At two corners of a conveyor deck, an emergency stop button and a photocell need a common holder. The corners mirror each other. Take the midpoint between two M6 threads in the deck frame as datum; they are 36 mm apart on a level line, and the frame's flat face ends 27 mm above them. The button fits a 22.3 mm hole 135 mm above the datum, and its head is 40 mm across. The photocell, 42 x 32 mm, hangs on two M4 screws 24 mm apart; their midpoint is 70 mm up and 39 mm toward the deck's middle. Allow a 200 N slap on the button, toward the deck. Forty-eight are made a year, for indoor use.

The button, the photocell and the frame screws can share one plane, so I leave the bracket flat. Turned over, the same piece then serves the mirrored corner, and nothing has to be folded.

The main plate is 66 x 190 mm, wide enough to frame the button's head. A tab of 44 x 32 mm reaches sideways behind the photocell. The slap bends the plate over the end of the frame's flat face, 108 mm below the button. That is 21.6 Nm, and in 4.76 mm S235 it gives 87 MPa, so the plate springs back.

Outline and holes are laser cut in one go: 6.6 mm for the M6 screws, 4.5 mm for the M4 and 22.3 mm for the button. The outer corners are rounded and the edges tumbled, because people reach for the button in a hurry. Powder coating finishes it.

CAD program (FreeCAD, mm):

```python
"""Far bracket, drawn with y upward: the datum between the M6 threads is at x = 646, y = 700, and the deck's middle lies toward -x."""

import FreeCAD as App
import Part
from FreeCAD import Vector

T5 = 4.76
CLEAR = {3: 3.4, 4: 4.5, 5: 5.5, 6: 6.6, 8: 9, 10: 11, 12: 13.5}  # ISO 273 clearance holes
EYE_Z = 770
FAR_EYE_X = 607
EYE_W = 66
EYE_SCREWS = 12
FAR_BRACKET_X, FAR_BRACKET_TOP, REAR_STOP_Z = 646, 870, 835
FAR_BOLTS = [(FAR_BRACKET_X + s * 18, 700) for s in (-1, 1)]
PANEL_HOLE = 22.3
SIGNS = (-1, 1)


def holes(start, end, d, spots):
    return [Part.makeCylinder(d / 2, end - start, Vector(x, y, start)) for x, y in spots]


def oblong(w, h, r, spot):
    x, y = spot
    plate = Part.makeBox(w, h, T5, Vector(x - w / 2, y - h / 2, 0))
    corners = [e for e in plate.Edges if e.BoundBox.ZLength > T5 / 2]
    return plate.makeFillet(r, corners)


low = FAR_BOLTS[0][1] - 20
bracket = oblong(EYE_W, FAR_BRACKET_TOP - low, 8, (FAR_BRACKET_X, (FAR_BRACKET_TOP + low) / 2))
bracket = bracket.fuse(oblong(44, 32, 4, (FAR_EYE_X, EYE_Z))).removeSplitter()
bracket = bracket.cut(
    holes(0, T5, CLEAR[6], FAR_BOLTS)
    + holes(0, T5, CLEAR[4], [(FAR_EYE_X + s * EYE_SCREWS, EYE_Z) for s in SIGNS])
    + holes(0, T5, PANEL_HOLE, [(FAR_BRACKET_X, REAR_STOP_Z)])
)

result = bracket
Part.show(result)
```
